A sliding stem comes out of the front of our mower's deck and carries the bumper. The slot round it has to be closed against hose jets, grass and grit, without holding the bumper back.

Datum: the deck's flat front face, at the centre of a clamping frame. The frame has a window of 100 × 52 mm, is 12 mm deep, and leaves 1.6 mm between its inner lip and the deck for whatever it clamps. The stem is 20 wide and 10 thick, centred 4 mm below the datum. Between deck and bumper there are 52 mm of it at rest, and 32 when the bumper is pushed right in; a guide on the deck, 36 × 16.4 mm, surrounds the first 8. The bumper's back curves toward the deck: 42 mm to either side of the stem's middle, the gap at rest is only about 50.5 mm. It also swings sideways by 2°.

The return spring gives only 16 N at the start of its stroke, so the seal must be soft. Outdoors all year, in sun and frost; 2,000 wanted a year.

The seal has to lose 20 mm of length at almost no force, so it folds instead of being squeezed. EPDM stands sun, ozone and frost. The wall is 1.8 mm, measured square to the stem; the flanks slant, so they are only 1.2 to 1.7 mm thick, and just under 1 mm at the front end's rim.

The first 13 mm run straight through the frame. The folds fill the next 38 mm, with six flanks. The six flanks and the 1.8 mm front end are about 10 mm thick when laid together, and 18 mm remain at full stroke, so it never goes solid. The folds get smaller toward the bumper. The front end stands 51 mm from the deck, so at rest its two sides press about 0.5 mm against the bumper's curved back; the folds behind them give way.

A 2 mm flange, 1.2 mm wider than the window all round, sits under the frame's lip and is squeezed to 1.6. The front end is closed but for a mouth of 19.2 × 9.4 mm, which stretches over the stem and grips it.

It is pressed in a split mould round a mandrel. To strip it, the necks stretch by about 15% over the mandrel's ridges, which EPDM takes easily.

The part in FreeCAD (millimetres):

```python
"""Bellows. z = 0 is the deck's face; z points to the bumper, and y up."""

import math
import FreeCAD as App
import Part
from FreeCAD import Vector


STEM_Z = 136
FRAME_W = 122
FRAME_H = 64
FRAME_Z = 140
STEM_W = 20
STEM_T = 10


def outline(width, length, radius, z=0.0, at=(0, 0)):
    """A wire around a rectangle with round corners, at the height z."""
    turns = []
    for k, (a, b) in enumerate(((1, 1), (-1, 1), (-1, -1), (1, -1))):
        centre = Vector(at[0] + a * (width / 2 - radius), at[1] + b * (length / 2 - radius), z)
        angles = [math.radians(90 * k + turn) for turn in (0, 45, 90)]
        turns.append([centre + Vector(math.cos(t), math.sin(t), 0) * radius for t in angles])
    edges = []
    for turn, following in zip(turns, turns[1:] + turns[:1]):
        edges.append(Part.Arc(*turn).toShape())
        edges.append(Part.LineSegment(turn[-1], following[0]).toShape())
    return Part.Wire(edges)


BELLOWS_FOLDS = [(0, -0.2), (13, 0.1), (19, 7), (25, 3), (31, 9), (37, 5), (44, 11), (51, 8)]  # z, inset


def bellows_body(wall=0.0, past=0.0):
    """Open toward the deck, and closed toward the bumper."""
    folds = [(z - wall * (k == len(BELLOWS_FOLDS) - 1) - past * (k == 0), inset + wall) for k, (z, inset) in enumerate(BELLOWS_FOLDS)]
    wires = [outline(FRAME_W - 22 - 2 * inset, FRAME_H - 12 - 2 * inset, 4 - wall, z) for z, inset in folds]
    return Part.makeLoft(wires, True, True)


def bellows_mouth():
    """It is stretched over the stem."""
    end = BELLOWS_FOLDS[-1][0]
    wire = outline(STEM_W - 0.8, STEM_T - 0.6, 0.5, end - 3, (0, STEM_Z - FRAME_Z))
    return Part.Face(wire).extrude(Vector(0, 0, 3))


flange = Part.Face(outline(FRAME_W - 22 + 2 * 1.2, FRAME_H - 12 + 2 * 1.2, 5 + 1.2)).extrude(Vector(0, 0, 2))

bellows = bellows_body().fuse(flange).removeSplitter()
bellows = bellows.cut(bellows_body(1.8, 0.5)).cut(bellows_mouth())

result = bellows.removeSplitter()
Part.show(result)
```
